On a floor scrubber, a linear actuator lifts the squeegee. Its rear end must give way by 20 mm when someone treads on the raised beam, and this pin is what slides. Measured from the pin's middle, the actuator's eye reaches 10 mm to each side and has a 10.1 mm bore. Two frame ears stand from 10.5 to 16.5 mm, with slots 10.3 mm wide. Retaining clips for an 8 mm groove, 1 mm thick, go outside the ears. Two springs of 3.2 mm wire hook on 38 mm from the middle and pull with 252 N each at rest, 332 N at full travel. Water and detergent reach it. Yearly need: 200.

The eye and the slots call for a plain 10 mm pin, free to slide and turn. I turn it from stainless 303, which cuts cleanly and stands the wet, and passivate it.

Each end carries two grooves. The inner one is 8 mm in diameter and 1.05 mm wide. It starts 0.25 mm outside the ear, so the clip locates the pin without clamping it. The outer one is 6 mm in diameter and 5 mm wide, centred at 38 mm, and keeps the spring's loop from walking along the pin.

The clip groove is the weak section. With 332 N acting 21 mm further out, its 8 mm core sees 140 MPa, which the steel carries. The spring groove sees far less, because the load sits right in it.

The pin ends 6 mm beyond the spring's centre, 88 mm long in all, with 1 mm chamfers. Both halves are alike, so it can't go in the wrong way round.

The model, in FreeCAD:

```python
"""Relief pin."""

import FreeCAD as App
import Part
from FreeCAD import Vector

EAR_T = 6
EAR_Y = 10.5
PIN_D = 10
RELIEF_Y = 38
PIN_GROOVE = (8, 1.05)
POST_GROOVE = (6, 20, 5)


def turned(profile):
    """The section of a round piece, from (radius, z) corners."""
    points = [Vector(r, 0, z) for r, z in profile]
    return Part.Face(Part.makePolygon(points + points[:1]))


def relief_pin_profile():
    """From its middle out: the corners of an end, and the two sides of the grooves for clip and spring."""
    end, ear, width = RELIEF_Y + 6, EAR_Y + EAR_T + 0.25, POST_GROOVE[2]
    return [(PIN_D / 2 - 1, end), (PIN_D / 2, end - 1)], (ear, ear + PIN_GROOVE[1]), (RELIEF_Y - width / 2, RELIEF_Y + width / 2)


def make_relief_pin():
    """The rear pin of the squeegee's actuator; the springs hold it at the front of the ears' slots."""
    end, clip, spring = relief_pin_profile()
    half = []
    for neck, groove in ((PIN_GROOVE[0], clip), (POST_GROOVE[0], spring)):
        half += [(PIN_D / 2, groove[0]), (neck / 2, groove[0]), (neck / 2, groove[1]), (PIN_D / 2, groove[1])]
    half += [*reversed(end), (0, end[0][1])]
    other_half = [(r, -z) for r, z in reversed(half)]
    return turned(other_half + half).revolve(Vector(0, 0, 0), Vector(0, 0, 1), 360)


result = make_relief_pin()
Part.show(result)
```
